The drill head's gearbox needs a top that holds its shafts' upper bearings and carries the motor. Datum: centre of the frame's rim, 440 x 660 mm; positions are x/y, z upward.

Bearings start at z 64. 47 x 14: 75.17/217.03, 127.94/141.67, 90.06/60.03, 1.33/44.93. 52 x 15: -89.11/12.02, under 3.5 kN sideways. 32 x 9: 44.12/-93.47, 105.29/-64.94, 100.51/-127.76, 122.03/-186.97, 69/-240. 80 x 16: -78/-115; the spindle's 32 mm tail passes out, under a guard with three M5 screws at radius 32.

Rod guides, 24 mm, each held by an M5 screw from above, end at z 79: 51.23/134.96, 172.24/52.84, -35.12/123.10, -144.61/108.14, 38.06/-24.23, 146.02/-6.78, 167.22/-103.48, 187.34/-132.17.

Motor, 40 kg, at 8/170, z 94: 180 spigot, M12 on a 215 circle; its 68 mm pinion enters from above.

Frame: M12 at ±196/0 and ±196/±298, dowels 8 at -213/-150 and 213/150.

Bearings arrive pressed on their shafts. Oil enters by a G1/4 plug. 120 a year.

Eleven shafts, eight rod guides and a motor have to line up in one piece, and 120 a year justifies a pattern. I make it a sand casting in GJL-300: a tray 94 mm high with 14 mm walls and a 16 mm roof.

That roof alone is too thin for bearings 14 to 16 mm wide. Bosses therefore hang 16 mm below it, each 24 mm wider than its bearing. At the most loaded seat, 3.5 kN over 52 x 15 mm is only 4.5 N/mm².

The bearings come on their shafts, so the seats are bored 0.012 mm over size and slide down over them. A 1 mm countersink at each mouth helps eleven shafts enter together. The seats run 0.5 mm past the bearings, which leaves the shafts some end play.

The motor sits in a 180 mm register. Its 76 mm opening passes the 68 mm pinion. The motor's threads are 27 mm deep in 32 mm of iron, so they stay blind and oil can't climb out along the bolts. The motor, with its four bolts and their bosses, is turned 10° anticlockwise, seen from above, and its terminal box comes round with it. Set square, it would have a bolt at 84.01/246.01, with only 0.8 mm of iron beside the bearing seat at 75.17/217.03, which could crack and let oil through. Turned, that bolt stands at 69.66/258.06 and leaves 11.9 mm.

The guard's three threads do break through: they are 13 mm deep, and only 12.5 mm of iron stands over the spindle's bearing. Their screws therefore go in with thread sealant, so that oil can't climb out along them.

The model, in CadQuery:

```python
"""Gearbox cover. x and y are the brief's; z is 441 at the frame's rim, where the brief has 0."""

import math
import cadquery as cq


def toward(start, length, angle):
    """The point that lies so far from start, at that angle."""
    return (start[0] + length * math.cos(math.radians(angle)), start[1] + length * math.sin(math.radians(angle)))


def heading(start, end):
    return math.degrees(math.atan2(end[1] - start[1], end[0] - start[0]))


def between(a, from_a, b, from_b, side):
    """The centre of a gear that meshes with those at a and b."""
    span = math.dist(a, b)
    return toward(a, from_a, heading(a, b) + side * math.degrees(math.acos((from_a**2 + span**2 - from_b**2) / (2 * from_a * span))))


def circle_of(count, radius, start=0, centre=(0, 0)):
    return [toward(centre, radius, start + 360 * k / count) for k in range(count)]


def grid(us, vs):
    return [(u, v) for u in us for v in vs]


def centres(module, teeth):
    return module * sum(teeth) / 2


SNUG = 0.012
G_1_4 = 13.16
LEAD_IN = 1
CLEAR = {5: 5.5, 12: 13.5}
SINK = {5: 10, 12: 20}
SPLINE_20 = (16, 20, 4)
SPLINE_28 = (23, 28, 6)
SPLINE_32 = (26, 32, 6)
BEARINGS = {"6002": (15, 32, 9), "6010": (50, 80, 16), "6204": (20, 47, 14), "6205": (25, 52, 15)}
MOTOR_112 = {"circle": 215, "spigot": 180}  # IEC 112 B5
HEAD_FRONT = -330
HEAD_HALF = 220
HEAD_FACE_HALF = 201
HEAD_WALL = 14
HEAD_REAR = 330
TIERS = (317, 441, 535)  # tops of housing, gearbox frame and cover
CEILING = 505
END_FLOAT = 0.5  # the bearings are pressed on their shafts and slide into floor and cover, between whose shoulders they have this play
TIER_SCREWS, TIER_DOWELS = grid((-196, 196), (-298, 0, 298)), [(-213, -150), (213, 150)]
SPINDLE = (-78, -115)
GUARD_SCREWS = circle_of(3, 32, 90, SPINDLE)
FEED_AXIS = (-26, -159)
WORM_MODULE = 2.5
WORM_D = 35
WHEEL_TEETH = 62
WORM_CENTRES = (WORM_MODULE * WHEEL_TEETH + WORM_D) / 2
WORM = (FEED_AXIS[0] + WORM_CENTRES, -240)
INPUT_GEARS = (2, (32, 50))
FORWARD_GEARS = (2, (43, 49))
TAKE_OFF_GEARS = (2, (70, 54))
# module, lower, upper, width, rod_angle; lower, upper: teeth of cluster and fixed gear
STAGES = {"speed A": (2, (45, 45), (35, 55), 18, 185), "speed B": (2.5, (40, 32), (24, 48), 18, 355),
          "speed C": (2.5, (43, 34), (22, 55), 18, 115), "speed D": (3, (52, 33), (17, 68), 18, 120),
          "feed A": (1.5, (40, 50), (30, 60), 10, 95), "feed B": (1.5, (24, 60), (42, 42), 10, 55),
          "feed C": (1.5, (20, 64), (42, 42), 10, 20), "feed D": (1.5, (61, 39), (20, 80), 10, 40)}
SPAN = {name: centres(module, lower) for name, (module, lower, *_) in STAGES.items()}
SHAFT = {"I": (8, 170), "VII": SPINDLE, "XII": WORM}
SHAFT["II"] = toward(SHAFT["I"], centres(*INPUT_GEARS), 35)
SHAFT["III"] = toward(SHAFT["II"], centres(*FORWARD_GEARS), 305)
SHAFT["VI"] = toward(SPINDLE, SPAN["speed D"], 95)
SHAFT["V"] = toward(SHAFT["VI"], SPAN["speed C"], 20)
SHAFT["IV"] = between(SHAFT["III"], SPAN["speed A"], SHAFT["V"], SPAN["speed B"], 1)
SHAFT["VIII"] = toward(SPINDLE, centres(*TAKE_OFF_GEARS), 10)
SHAFT["IX"] = toward(SHAFT["VIII"], SPAN["feed A"], 25)
SHAFT["XI"] = toward(WORM, SPAN["feed D"], 45)
SHAFT["X"] = between(SHAFT["IX"], SPAN["feed B"], SHAFT["XI"], SPAN["feed C"], -1)
STAGE_SHAFTS = dict(zip(STAGES, [("III", "IV"), ("IV", "V"), ("V", "VI"), ("VI", "VII"), ("VIII", "IX"), ("IX", "X"), ("X", "XI"), ("XI", "XII")]))
SEAT = {"II": SPLINE_28, "III": SPLINE_28, "IV": SPLINE_28, "V": SPLINE_28, "VI": SPLINE_32, "VII": 55, **dict.fromkeys(("VIII", "IX", "X", "XI", "XII"), SPLINE_20)}
SHAFT_BEARING = {name: {SPLINE_28: "6204", SPLINE_32: "6205", SPLINE_20: "6002", 55: "6010"}[seat] for name, seat in SEAT.items()}
SHAFT_SEATS = [(SHAFT[name], *BEARINGS[number][1:]) for name, number in SHAFT_BEARING.items()]  # place, diameter and width
FORK_REACH = {18: 30, 10: 38}  # by the width of the gears
ROD_ROOM = (223, 510)
CYLINDER_FLOOR = 10
FORK_RIM = {name: module * (max(lower[0], upper[0]) + 2) / 2 for name, (module, lower, upper, *_) in STAGES.items()}
SHIFT_ROD = {name: toward(SHAFT[STAGE_SHAFTS[name][0]], FORK_RIM[name] + FORK_REACH[width], rod_angle) for name, (*_, width, rod_angle) in STAGES.items()}
HEAD_FILLER = (-140, 270)
MOTOR_TURN = 10  # degrees; it keeps the motor's screws clear of shaft II's bearing seat
MOTOR_SCREWS = circle_of(4, MOTOR_112["circle"] / 2, 45 + MOTOR_TURN, SHAFT["I"])


def octagon(u0, u1, v0, v1, corner):
    return [(u0 + corner, v0), (u1 - corner, v0), (u1, v0 + corner), (u1, v1 - corner), (u1 - corner, v1), (u0 + corner, v1), (u0, v1 - corner), (u0, v0 + corner)]


def head_block(z0, z1, inset=0):
    """The plan of the head, with rounded corners, from z0 to z1."""
    plan = octagon(inset - HEAD_HALF, HEAD_HALF - inset, HEAD_FRONT + inset, HEAD_REAR - inset, HEAD_HALF - HEAD_FACE_HALF)
    return cq.Workplane("XY", origin=(0, 0, z0)).polyline(plan).close().extrude(z1 - z0).edges("|Z").fillet(6)


def gear_room(z0, z1):
    columns = (
        cq.Workplane("XY", origin=(0, 0, z0))
        .pushPoints([(x + math.copysign(8, x), y) for x, y in TIER_SCREWS])
        .slot2D(46, 30)
        .extrude(z1 - z0)
    )
    return head_block(z0, z1, HEAD_WALL).cut(columns)


def stepped(start, *steps):
    """A bore about z from (diameter, end) steps, with a countersink at its mouth."""
    corners, z = [(0, start), (steps[0][0] / 2 + LEAD_IN, start)], start + LEAD_IN
    for d, end in steps:
        corners += [(d / 2, z), (d / 2, end)]
        z = end
    return cq.Workplane("XZ").polyline([*corners, (0, z)]).close().revolve(360, (0, 0), (0, 1))


def gearbox_cover_casting():
    roof = TIERS[2] - 16
    bosses = cq.Sketch()
    for at, outside, _ in SHAFT_SEATS:
        bosses = bosses.push([at]).circle(outside / 2 + 12)
    bosses = bosses.push([*SHIFT_ROD.values(), *MOTOR_SCREWS]).circle(21).clean()
    return (
        head_block(TIERS[1], TIERS[2])
        .faces(">Z").edges().fillet(5)
        .cut(gear_room(TIERS[1], roof))
        .union(cq.Workplane("XY", origin=(0, 0, CEILING - 2)).placeSketch(bosses).extrude(roof - CEILING + 2))
    )


cover = gearbox_cover_casting()

# bearing seats and rod guide seats, from below
for (x, y), outside, width in SHAFT_SEATS:
    seat = stepped(CEILING - 2, (outside + SNUG, CEILING + width + END_FLOAT), (outside - 6, CEILING + width + 1.5))
    cover = cover.cut(seat.translate((x, y, 0)))
for x, y in SHIFT_ROD.values():
    cover = cover.cut(stepped(CEILING - 2, (24, ROD_ROOM[1] + CYLINDER_FLOOR)).translate((x, y, 0)))
cover = cover.cut(cq.Workplane("XY", origin=(0, 0, TIERS[1])).pushPoints(TIER_DOWELS).circle((8 + SNUG) / 2).extrude(15))

# holes from the top
cover = (
    cover.faces(">Z").workplane(origin=(0, 0, 0))
    .pushPoints([SHAFT["I"]]).cboreHole(76, MOTOR_112["spigot"], 4.5)
    .pushPoints(TIER_SCREWS).cboreHole(CLEAR[12], SINK[12], 20)
    .pushPoints(list(SHIFT_ROD.values())).cboreHole(CLEAR[5], SINK[5], 11)  # these screws draw the rod guides up into their seats
    .pushPoints([SPINDLE]).hole(38, TIERS[2] - CEILING)
    .pushPoints(GUARD_SCREWS).hole(5, 13)  # they break through, so their screws go in with thread sealant
    .pushPoints(MOTOR_SCREWS).hole(12, 27)
    .pushPoints([HEAD_FILLER]).hole(G_1_4, TIERS[2] - CEILING)
)

result = cover
```
